- Upper shell of a walking toy's foot, the same piece on both legs. 400,000 a year.
- Datum: on the seam with the sole, midway across it and 0.5 behind the front cross pin; x sideways, y backward, z up.
- Sole: about 62 by 32, y from -38 to 24. It has three bosses 6.4 across at (0, -14) and (±7.4, 9.4), level with the seam.
- Two cross pins, 1.94 across: at y -0.5, z 8.6, and at y 7.3, z 10.6. Their 3.6 heads bear at x = 9.3.
- Two steel links, 1.5 thick with eyes of 6.5, hang on the pins at x = ±1.45, one on each side. Which side has which depends on the leg. They swing 5.3° each way.
- The shin's cheeks swing outside x = ±10.4 round the front pin.
- The sole holds axles 1.5 across at z -1.9, with ends near (±10.2, -29.8) and (±6.4, 17.4), and a pawl's 1.6 stubs at z 1.8, (5.7 and 9.7, -22.8). This shell must keep them down.
- Rollers 7.2 across turn on these axles, out to x = ±8.9 in front and ±5 behind, and rise 1.7 above the seam into this shell.
- Load: 60 N on the foot, any way.
- Width: under 40, since the feet pass each other.

Since the links change sides between the legs, the shell has a slot on each side of its middle, 1.9 wide at the top, with a web between them. Each pin is thus held close to both faces of its link. The slots are pockets with walls of 1.2 inside a shell of 1.5. Their round ends clear the eyes by 0.2, and they open upward for the swing.

The pin holes are 1.91, a light press. On one side they widen at x = 9.3, where the heads bear. The flanks are dished to x = 10, so the shin's cheeks swing clear.

Posts hang from the roof to just above the axle ends and the pawl's stubs, so closing the foot traps them. Three bosses of 4.2 take 2 mm tapping screws through the sole.

ABS is tough enough for a dropped toy and shows a clean surface. Everything draws along z except the pin holes, which run right across, so the mould has one slide on each side.

The part in CadQuery (millimetres):

```python
"""Foot."""

import cadquery as cq
import math


def box(x0, x1, y0, y1):
    """The corners of a rectangle."""
    return [(x0, y0), (x1, y0), (x1, y1), (x0, y1)]


def both(corners):
    """The corners of a symmetric outline from those of its +x half."""
    return [*corners, *((-c[0], *c[1:]) for c in reversed(corners) if c[0])]


WALL, THIN_WALL = 1.5, 1.2
DRAFT, LEAN = 1.0, 1.4  # degrees: of straight walls, and of lofted ones at the parting
SCREW_D = 2.0
PILOT = 0.8
BOSS_D = 4.2
KNURLED = -0.03
RUNNING = 0.06
PIN_D = 2.0
AXLE_D = 1.5
ANKLE = (-0.5, 14)
ANKLE_SIDE = 10  # half the foot's width between the shin's cheeks
SEAM_Z = 5.4
FOOT = (
    (-37.4, -6.4, 6.4, 2.8, 2.6),
    (-35.5, -10, 10, 4.3, 2.5),
    (-31.5, -12.8, 12.8, 5.8, 2.3),
    (-25, -14.5, 14.5, 8.1, 2.1),
    (-17, -15.1, 15.1, 10.8, 2.05),
    (-8, -15.2, 15.2, 12.7, 2.25),
    (5, -15, 15, 13.2, 2.7),
    (15, -13.8, 13.8, 13, 2.8),
    (20.5, -10.8, 10.8, 11.5, 2.7),
    (23, -6, 6, 6, 2.4),
)
FOOT_STRAP = both([(5.5, -37.9), (6.3, -9.6)])
TOE_PLATE, TOE_PLATE_H = [(-0.5, -31.5), (4.6, -31, 1), (6, -19, 1), (4, -15.5, 1), (-0.5, -13)], 0.8  # (z, y)
TOE_GROOVES = ((12, -27), (13.2, -21.5))
HEEL_PLATE = [(-0.5, 12.7), (4.4, 13.6, 1), (5, 25), (-0.5, 25)]
ANKLE_POCKET = [(20, -20), (12.7, -14.5, 6), (8.6, -8.5, 6), (3.1, -3, 4), (3.1, 5.5, 4), (8.6, 10.5, 4), (20, 19)]  # (z, y)
LINK_SLOT_X, LINK_SLOT_TOP = (0.5, 2.4), 14
FOOT_PIN_D, FOOT_PIN_HEAD_D, FOOT_PIN_SEAT = PIN_D - RUNNING, 3.6, 9.3
ROLLER_Z = 3.5
TOE_ROLLER_Y = -29.8
HEEL_ROLLER_Y = 17.4  # far enough back for it to stand at 11 degrees
TREAD_L = 15.4
RATCHET_W = 2.4
TOE_AXLE_L = 22.6
HEEL_AXLE_L = 15
PAWL_PIVOT, PAWL_W, PAWL_STUB_D = (-22.8, 7.2), 2.0, 1.6
SOLE_SCREWS = ((0, -14), (-7.4, 9.4), (7.4, 9.4))
TOE_ROLLER_L = TREAD_L + RATCHET_W
RATCHET_X = (TOE_ROLLER_L - RATCHET_W) / 2
CARRIER_TOP, LINK_TOP = (-0.5, 99), (7.3, 101)
LINK_FOOT = (ANKLE[0] + LINK_TOP[0] - CARRIER_TOP[0], ANKLE[1] + LINK_TOP[1] - CARRIER_TOP[1])  # closes the parallelogram
FOOT_EYE_D = 6.5


def outline(corners, z=0.0, inset=0.0):
    """A closed wire at height z through corners (x, y) or (x, y, radius), drawn in by inset."""
    points = [cq.Vector(c[0], c[1], z) for c in corners]
    hand = math.copysign(1, sum(a.x * b.y - b.x * a.y for a, b in zip(points, points[1:] + points[:1])))
    runs = []
    for k, corner in enumerate(corners):
        come = (points[k] - points[k - 1]).normalized()
        go = (points[(k + 1) % len(points)] - points[k]).normalized()
        half_turn, inward = come.getAngle(go) / 2, math.copysign(1, come.cross(go).z)
        middle = cq.Vector(-come.y - go.y, come.x + go.x, 0).normalized()
        at = points[k] + middle * (hand * inset / math.cos(half_turn))
        radius = max(corner[2] - inward * hand * inset, 0.2) if len(corner) > 2 else 0
        if radius:
            reach = radius * math.tan(half_turn)
            top = at + middle * (inward * radius * (1 / math.cos(half_turn) - 1))
            runs.append((at - come * reach, top, at + go * reach))
        else:
            runs.append((at,))
    edges = []
    for run, following in zip(runs, runs[1:] + runs[:1]):
        if len(run) > 1:
            edges.append(cq.Edge.makeThreePointArc(*run))
        edges.append(cq.Edge.makeLine(run[-1], following[0]))
    return cq.Wire.assembleEdges(edges)


def stepped(corners, steps):
    """A solid through an outline at several (height, inset)."""
    return cq.Solid.makeLoft([outline(corners, z, inset) for z, inset in steps], True)


def pad(corners, z0, z1, draft=DRAFT):
    """An outline raised from z0 to z1 with draft."""
    return stepped(corners, [(z0, 0), (z1, abs(z1 - z0) * math.tan(math.radians(draft)))])


def post(at, d, z0, z1, draft=0.6):
    """A round boss, peg or core pin, d across at z0, that narrows toward z1."""
    height = abs(z1 - z0)
    return cq.Solid.makeCone(
        d / 2,
        d / 2 - height * math.tan(math.radians(draft)),
        height,
        cq.Vector(*at, z0),
        cq.Vector(0, 0, math.copysign(1, z1 - z0)),
    )


def smooth(rows):
    """A function of y through rows (y, sizes ...), which never overshoots them."""
    ys = [r[0] for r in rows]
    rates = [[(v - u) / (b[0] - a[0]) for u, v in zip(a[1:], b[1:])] for a, b in zip(rows, rows[1:])]
    slopes = [
        rates[0],
        *([2 * p * q / (p + q) if p * q > 0 else 0 for p, q in zip(a, b)] for a, b in zip(rates, rates[1:])),
        rates[-1],
    ]

    def at(y):
        y = min(max(y, ys[0]), ys[-1])
        k = min(sum(v <= y for v in ys), len(ys) - 1) - 1
        h = ys[k + 1] - ys[k]
        t = (y - ys[k]) / h
        return [
            (1 + 2 * t) * (1 - t) ** 2 * a + t * (1 - t) ** 2 * h * p + t * t * (3 - 2 * t) * b + t * t * (t - 1) * h * q
            for a, b, p, q in zip(rows[k][1:], rows[k + 1][1:], slopes[k], slopes[k + 1])
        ]

    return at


def evenly(points, count, sizes=3):
    """count points at even steps along a fine chain of points."""
    run = [0]
    for a, b in zip(points, points[1:]):
        run.append(run[-1] + math.dist(a[:sizes], b[:sizes]))
    spots = []
    for k in range(count):
        s = run[-1] * k / (count - 1)
        i = min(sum(r <= s for r in run), len(run) - 1) - 1
        t = (s - run[i]) / (run[i + 1] - run[i])
        spots.append([u + (v - u) * t for u, v in zip(points[i], points[i + 1])])
    return spots


def arch(y, x0, x1, high, full):
    """A section from x0 to x1, high above the parting; its sides lean in, for draft. full: 2 is an ellipse, 4 nearly square."""
    middle, half = (x0 + x1) / 2, (x1 - x0) / 2
    lean, fine = min(high * math.tan(math.radians(LEAN)), half / 4), []
    power = 2 / full
    for t in (k * math.pi / 200 for k in range(201)):
        rise = round(math.sin(t), 9) ** power
        x = middle + (half - lean * rise) * math.copysign(abs(math.cos(t)) ** power, math.cos(t))
        fine.append((x, y, high * rise))
    points = evenly(fine, 13)
    step = math.dist(points[0], points[1])
    sunk = [cq.Vector(middle + s * (half + lean * step / high), y, -step) for s in (1, -1)]
    curve = cq.Edge.makeSpline([sunk[0], *(cq.Vector(*p) for p in points), sunk[1]], parameters=list(range(15)))
    return cq.Wire.assembleEdges([curve, cq.Edge.makeLine(sunk[1], sunk[0])])


def lofted(rows, wall=0.0, count=14):
    """A body lofted through rows (y, x0, x1, high, full), to a little below the parting, and its first and last y.
    With wall: the room inside it; a wall below nought gives a skin round it."""
    at = smooth(rows)
    low, top = rows[0][0] + wall, rows[-1][0] - wall
    ball = [(wall * math.sin(t), wall * math.cos(t)) for t in (k * math.pi / 16 for k in range(-8, 9))]
    inner, outer = (min, max) if wall >= 0 else (max, min)
    fine = []
    for y in (low + (top - low) * (1 - math.cos(k * math.pi / 120)) / 2 for k in range(121)):
        near = [
            (at(y + dy), dr)
            for dy, dr in ball
            if wall >= 0 or rows[0][0] - 1e-6 <= y + dy <= rows[-1][0] + 1e-6
        ]
        fine.append((
            y,
            outer(s[0] + dr for s, dr in near),
            inner(s[1] - dr for s, dr in near),
            inner(s[2] - dr for s, dr in near),
            at(y)[3],
        ))
    fine = [r for r in fine if r[2] - r[1] > 2 and r[3] > 1]
    return cq.Solid.makeLoft([arch(*r) for r in evenly(fine, count, 4)]), fine[0][0], fine[-1][0]


def body(rows, wall=0.0):
    """The same, cut off at the parting, with draft on its ends."""
    whole, first, last = lofted(rows, wall)
    return whole.intersect(pad(box(-100, 100, first + 0.1, last - 0.1), 0, 30)).Solids()[0]


def hollow(corners, z0, z1):
    """A cutter that widens upward: a pocket in the side that shows or, taken from a room, a rib."""
    return stepped(corners, [(z0, 0), (z1, -(z1 - z0) * math.tan(math.radians(DRAFT)))])


def across(corners, x0, x1, inset=0.0):
    """An outline of (z, y) drawn out along x."""
    plane = cq.Plane((x1, 0, 0), (0, 0, 1), (-1, 0, 0))
    solid = cq.Solid.extrudeLinear(outline(corners, 0, inset), [], cq.Vector(0, 0, x1 - x0))
    return solid.moved(cq.Location(plane))


def boss(at, d, foot=-1.0):
    """Taken from a room, it leaves a boss that hangs from the wall down to foot."""
    return cq.Solid.makeCone(
        d / 2, d / 2 + 30 * math.tan(math.radians(0.6)), 30, cq.Vector(*at, foot), cq.Vector(0, 0, 1)
    )


def pilot(at, depth):
    """The cored hole in which a tapping screw cuts its thread, with its lead-in; it runs up from the parting."""
    r = PILOT * SCREW_D / 2
    return (
        cq.Workplane("XZ", origin=(*at, 0))
        .polyline([(0, -0.1), (r + 0.35, -0.1), (r + 0.02, 0.35), (r + 0.02 - depth * 0.009, depth), (0, depth)])
        .close()
        .revolve(360, (0, 0, 0), (0, 1, 0))
    )


PAWL_Z = PAWL_PIVOT[1] - SEAM_Z
AXLE_Z = ROLLER_Z - SEAM_Z
AXLE_SEATS = [
    (s * (length / 2 - 1.1), y)
    for length, y in ((TOE_AXLE_L, TOE_ROLLER_Y), (HEEL_AXLE_L, HEEL_ROLLER_Y))
    for s in (-1, 1)
]
PAWL_SEATS = [(RATCHET_X + s * (PAWL_W / 2 + 1), PAWL_PIVOT[0]) for s in (-1, 1)]
FOOT_PINS = [(y, z - SEAM_Z) for y, z in (ANKLE, LINK_FOOT)]


def ankle_pockets(wall=0.0):
    """The dished sides of the foot, in which the cheeks of the shin swing."""
    slope = cq.Plane((ANKLE_SIDE - wall, 0, FOOT_PINS[0][1]), (0, 1, 0), (1, 0, math.tan(math.radians(DRAFT))))
    pocket = cq.Workplane(slope).rect(100, 100).extrude(30).intersect(across(ANKLE_POCKET, 5, 20, -wall)).val()
    return [pocket, pocket.mirror("YZ")]


def link_seats(wall=0.0):
    """The side view of the slots: each link's eye drops into a round corner, in line with its pin."""
    (y0, z0), (y1, z1) = FOOT_PINS
    r = FOOT_EYE_D / 2 + 0.2
    corners = [
        (20, y0 - r - 0.3),
        (z0 - r, y0 - r, r - 0.1),
        (z0 - r, y0 + 2, 3),
        (z1 - r, y1 - 2.4, 3),
        (z1 - r, y1 + r, r - 0.1),
        (20, y1 + r + 0.3),
    ]
    return across(corners, -5, 5, -wall)


def foot_pin_hole(y, z):
    """With the seat for the pin's head, and a lead-in."""
    r, head = (FOOT_PIN_D + KNURLED) / 2, FOOT_PIN_HEAD_D / 2 + 0.1
    return (
        cq.Workplane("XY", origin=(0, y, z))
        .polyline([
            (-20, 0),
            (-20, r),
            (FOOT_PIN_SEAT - 0.3, r),
            (FOOT_PIN_SEAT, r + 0.3),
            (FOOT_PIN_SEAT, head),
            (20, head),
            (20, 0),
        ])
        .close()
        .revolve(360, (0, 0, 0), (1, 0, 0))
    )


skin = body(FOOT, -TOE_PLATE_H)
grooves = [hollow(box(x, 21, y - 0.5, y + 0.5), -1, 9) for x, y in TOE_GROOVES]
toe = across(TOE_PLATE, 9.5, 20).cut(*grooves).intersect(skin)
y, z = FOOT_PINS[1]
heel_rib = [(9, y - 2.7), (z + 2.4, y - 2.5, 2.2), (z + 2.4, y + 2.5, 2.2), (9, y + 2.7)]

foot = (
    cq.Workplane(obj=body(FOOT))
    .union(pad(FOOT_STRAP, -1, 16).intersect(body(FOOT, -0.75)))
    .union(across(HEEL_PLATE, -20, 20).intersect(skin))
    .union(toe)
    .union(toe.mirror("YZ"))
    .union(across(heel_rib, -10.5, 10.5))
)
for pocket in ankle_pockets():
    foot = foot.cut(pocket)

posts = [
    *(boss(at, BOSS_D) for at in SOLE_SCREWS),
    *(boss(at, 1.8, PAWL_Z + PAWL_STUB_D / 2 + 0.1) for at in PAWL_SEATS),
    *(boss(at, 2.2) for at in AXLE_SEATS),
]
backing = [hollow(box(FOOT_PIN_SEAT - 1.6, 9.8, py - 2.6, py + 2.6), pz - 2.6, 20) for py, pz in FOOT_PINS]
backing.append(hollow(box(-9.6, 9.6, y - 1.9, y + 1.9), z - 1.9, 20))  # the heel pin runs in a rib under the roof
link_walls = link_seats(THIN_WALL).intersect(hollow(box(-3.5, 3.5, -9, 16), 2, 21))
room = body(FOOT, WALL).cut(*ankle_pockets(WALL)).cut(link_walls, *backing, *posts)
foot = foot.cut(room)

for at in AXLE_SEATS:
    foot = foot.union(post(at, 2.2, 0, AXLE_Z + AXLE_D / 2 + 0.05))

slot = link_seats().intersect(pad(box(*LINK_SLOT_X, -9, 16), LINK_SLOT_TOP, 2, draft=0.55))
foot = foot.cut(slot).cut(slot.mirror("YZ"))

for at in SOLE_SCREWS:
    foot = foot.cut(pilot(at, 5.4))
for at in FOOT_PINS:
    foot = foot.cut(foot_pin_hole(*at))

result = foot
```
